- Fixes a signal tower's pole to a cabinet's sloping roof.
- Datum: the pole's axis at the roof's surface.
- Above: a stainless tube, 25 mm outside and 17 mm inside, stands square on it.
- Below: 2 mm roof sheet on an 8 mm rail, which has three M6 threads on a 46 mm circle.
- A cable grommet with a head 16 mm across comes up from the rail, through the roof and into the foot.
- A pull on the pole brings 110 N m and 100 N to this joint, from any side.
- Must come off with the pole. Wiped down.
- 800 a year.

In the worst direction one screw takes most of the 110 N m. With the foot tilting about its far edge, that is about 1.5 kN. The screw sits 10.5 mm outside the tube's wall, so it bends the plate by 16 N m over a strip about 30 mm wide. At 6 mm thick that gives about 90 MPa. At 3 mm it would be four times as much, and the foot would stay bent.

So it is a 6 mm disc of 304, laser cut, tumbled and welded to the tube. A diameter of 66 mm leaves 6.7 mm of metal outside the 6.6 mm screw holes and gives the tilting foot a wide edge to bear on. The 17 mm hole continues the tube's bore and clears the grommet's head.

The part in FreeCAD (millimetres):

```python
"""Pole foot."""

from math import cos, radians, sin

import FreeCAD as App
import Part
from FreeCAD import Vector

CLEAR = {2.5: 2.9, 3: 3.4, 4: 4.5, 5: 5.5, 6: 6.6, 8: 9, 10: 11, 12: 13.5, 16: 17.5}  # ISO 273
POLE_D = 25
POLE_WALL = 4
POLE_FLANGE = 66
POLE_FOOT_T = 6
POLE_FOOT_CIRCLE = 46


def ring(bore, d, z0, z1):
    """A plain ring."""
    outer = Part.makeCylinder(d / 2, z1 - z0, Vector(0, 0, z0))
    return outer.cut(Part.makeCylinder(bore / 2, z1 - z0 + 2, Vector(0, 0, z0 - 1)))


def polar(r, angle, z=0):
    return Vector(r * cos(radians(angle)), r * sin(radians(angle)), z)


def circle(d, count, z, start=0):
    """Places on a screw circle."""
    return [polar(d / 2, start + 360 * k / count, z) for k in range(count)]


def pole_screws(d, z):
    return circle(d, 3, z, 180)


holes = [Part.makeCylinder(CLEAR[6] / 2, POLE_FOOT_T + 2, p) for p in pole_screws(POLE_FOOT_CIRCLE, -1)]

result = ring(POLE_D - 2 * POLE_WALL, POLE_FLANGE, 0, POLE_FOOT_T).cut(holes)
Part.show(result)
```
